- What the operator's fingers hold on a hand lever that swings through 171° at every shot.
- The lever is a 10 mm steel rod. Its end carries an M10 thread, 14 mm long, with no shoulder behind it.
- Normal force: about 60 N across the rod. Someone may haul on it with 250 N.
- It must not work loose or have edges that hurt a bare hand.
- Workshop air, sweaty or oily hands.
- Space round it is free.
- Twelve are needed a year.

Fingers need more than a 10 mm rod to pull on, so the knob is 18 mm across and 28 mm long. It narrows to 14 mm toward the lever and to 12 mm at its free end; these cones take away the square rims of the 18 mm body. That alone would leave the rims of the two end faces as corners of 108° at the mouth and 127° at the free end, which could hurt a bare hand that hauls on them, so both are rounded to 0.5 mm.

The M10 thread is 16 mm deep for a 14 mm rod end, so all of the lever's thread is in use, 1.4 diameters of it, and a bare thread never meets the hand. The drill goes 20.5 mm deep, which leaves the outer end closed. At the mouth 2 mm of wall remains round the thread. With no shoulder to seat on, the knob tightens on the run-out of the lever's thread; whether that holds is to be tested.

Mild steel is strong enough for 250 N across such a thick body, and zinc plating keeps it from rusting in the hand. It is turned and tapped from 18 mm bright bar, whose outside serves as it is.

CAD program (build123d, mm):

```python
"""Lever knob."""

from build123d import *

LEVER_D = 10
PITCH = {3: 0.5, 4: 0.7, 5: 0.8, 6: 1, 8: 1.25, 10: 1.5, 12: 1.75, 16: 2}
UP = (0, 0, 1)
ON_END = (Align.CENTER, Align.CENTER, Align.MIN)


def rounds(points, way, d, length, mode=Mode.ADD):
    with Locations(*[Plane(p, z_dir=way) for p in points]):
        Cylinder(d / 2, length, align=ON_END, mode=mode)


def holes(points, way, d, depth):
    rounds(points, way, d, depth, Mode.SUBTRACT)


def tapped(points, way, d, depth):
    """Blind tapped holes, drilled three pitches deeper than the thread."""
    holes(points, way, d, depth)
    holes(points, way, round(d - PITCH[d] + 0.01, 1), depth + 3 * PITCH[d])


def outline(corners, r=0, plane=Plane.XY):
    """A closed outline; a corner is (x, y), or (x, y, its own radius)."""
    with BuildSketch(plane) as sketch:
        turning = sum(a[0] * b[1] - a[1] * b[0] for a, b in zip(corners, corners[1:] + corners[:1]))
        Polygon(*[c[:2] for c in (corners if turning > 0 else corners[::-1])], align=None)
        for c in corners:
            if radius := (c[2] if len(c) > 2 else r):
                fillet(sketch.vertices().sort_by_distance((c[0], c[1], 0))[0], radius)
    return sketch.sketch


def turned(outside, inside=(), chamfer=0.5):
    """Revolves steps (d, from, to) and cones (d, from, to, end d) about z, and breaks the square outer corners."""
    run = lambda steps: [p for s in steps for p in ((s[0] / 2, s[1]), ((s[3] if len(s) > 3 else s[0]) / 2, s[2]))]
    points = run(outside) + (run(inside) or [(0, outside[0][1]), (0, outside[-1][2])])[::-1]
    points = [Vector(p) for p, q in zip(points, points[1:] + points[:1]) if p != q]
    corners = []
    for a, p, b in zip(points[-1:] + points, points, points[1:] + points[:1]):
        u, v = p - a, b - p
        square = abs(u.dot(v)) < 1e-9 and u.cross(v).Z > 0 and p.X > 0 and min(u.length, v.length) > 2.4 * chamfer > 0
        corners += [p - u.normalized() * chamfer, p + v.normalized() * chamfer] if square else [p]
    revolve(outline([(c.X, c.Y) for c in corners], plane=Plane.XZ), Axis.Z)


KNOB_THREAD = 14

with BuildPart() as knob:
    turned([(14, 0, 6, 18), (18, 6, 24), (18, 24, 28, 12)], chamfer=0)
    rims = knob.edges().filter_by(GeomType.CIRCLE).sort_by(Axis.Z)
    fillet([rims[0], rims[-1]], 0.5)  # both end faces, for the bare hand
    tapped([(0, 0, 0)], UP, LEVER_D, KNOB_THREAD + 2)

result = knob.part
```
